Hold a smooth 4 mm switch on top of a gripper so that it can be slid sideways to set its switch point, then locked. There are two per gripper, 1,000 a year.

The body's top has a dovetail track, open at one end: 1.3 deep, 6.35 wide at its floor, 60 degree flanks. The switch lies across the track, its axis 3.3 above the top face. Its sensing face is 3.175 ahead of the track's centre line, and nothing may stand in front of that face.

The two switches sit 6.4 apart, so each holder has 3.2 mm on the neighbour's side of its switch. On the other side an air fitting leaves one holder 14 mm; the other holder stands at the track's open end, where the body stops 6.25 mm from its switch's axis. Above, 10 mm is free. It sees a cable's tug, vibration and, rarely, a 100 N knock. The fitter works from above with hexagon keys.

Two things need locking, the holder in its track and the switch in the holder, so I give each its own screw from above.

The block is 13.8 long, 6.35 wide and 6.35 high, milled from free-cutting steel and nickel-plated; its small threads would wear quickly in aluminium. A dovetail foot slides in the track. A 2-56 jack screw presses on the track's floor and lifts the foot 0.2 mm against the flanks. Slackened, the block slides again. The block at the open end overhangs the body by 5.35 mm, but its jack screw, 3.7 mm from the switch's axis, still stands on the track's floor. The knock is still to be tested.

The switch sits in a reamed 4 mm seat, open at the nose, which reaches only 2.2 mm past its axis. Two blocks therefore stand nose to nose with 2 mm between them.

A slit 1.6 wide runs back from the seat and leaves a 1.5 mm hinge at the tail. A 4-40 screw pulls the upper leg, 1.75 thick, down on the barrel. The jack screw's key passes through a 2.4 mm hole in that leg.

The part in build123d (millimetres):

```python
"""Switch clamp.

X = 0 is the switch's axis, and +X runs along the track to the tail. Y points up from the block's underside,
which stands 0.2 above the body's top face when locked. Z = 0 is the track's centre line.
"""

from collections import namedtuple
from math import radians, tan
from build123d import *

Thread = namedtuple("Thread", "d pitch drill clear")
UNC_2 = Thread(2.18, 0.454, 1.75, 2.4)
UNC_4 = Thread(2.84, 0.635, 2.25, 3.0)
TRACK_W = 6.35
TRACK_DEEP = 1.3
TRACK_ANGLE = 60
SWITCH_D = 4
CLAMP_NOSE, CLAMP_TAIL, CLAMP_W, CLAMP_H = 2.2, 11.6, 6.35, 6.35
CLAMP_LIFT = 0.2  # the jack screw lifts the foot into the dovetail; slackened, the clamp slides to set the switch point
SEAT_Y, MOUTH_W = 3.1, 2.4
SLIT_Y, SLIT_W, SLIT_END = 3.8, 1.6, 10.1
JACK_X, PINCH_X = 3.7, 7.4
FOOT_H = TRACK_DEEP + CLAMP_LIFT - 0.25
FOOT_NECK = TRACK_W - 2 * (TRACK_DEEP + CLAMP_LIFT) / tan(radians(TRACK_ANGLE))
FOOT_W = FOOT_NECK + 2 * FOOT_H / tan(radians(TRACK_ANGLE))


def level(y):
    """The plane at height y whose own x and y are X and Z; its normal points to -Y."""
    return Plane.XZ.offset(-y)


with BuildPart() as clamp:
    with BuildSketch(Plane.YZ.offset(-CLAMP_NOSE)):
        Rectangle(CLAMP_H, CLAMP_W, align=(Align.MIN, Align.CENTER))
        Polygon((0, -FOOT_NECK / 2), (0, FOOT_NECK / 2), (-FOOT_H, FOOT_W / 2), (-FOOT_H, -FOOT_W / 2), align=None)
    extrude(amount=CLAMP_NOSE + CLAMP_TAIL)
    # Seat of the 4 mm switch, its mouth, and the slit that lets the upper leg bend
    with BuildSketch():
        with Locations((0, SEAT_Y)):
            Circle(SWITCH_D / 2)
            Rectangle(CLAMP_NOSE, MOUTH_W, align=(Align.MAX, Align.CENTER))
        SlotCenterPoint((SLIT_END / 2, SLIT_Y), (SLIT_END - SLIT_W / 2, SLIT_Y), SLIT_W)
    extrude(amount=CLAMP_W, both=True, mode=Mode.SUBTRACT)
    # Upper leg: clearance for the jack screw and the pinch screw; lower leg: their threads
    screws = ((JACK_X, UNC_2), (PINCH_X, UNC_4))
    with BuildSketch(level(CLAMP_H)):
        for x, thread in screws:
            with Locations((x, 0)):
                Circle(thread.clear / 2)
    extrude(amount=CLAMP_H - SLIT_Y, mode=Mode.SUBTRACT)
    with BuildSketch(level(SLIT_Y)):
        for x, thread in screws:
            with Locations((x, 0)):
                Circle(thread.d / 2)
    extrude(amount=CLAMP_H, mode=Mode.SUBTRACT)

result = clamp.part
```
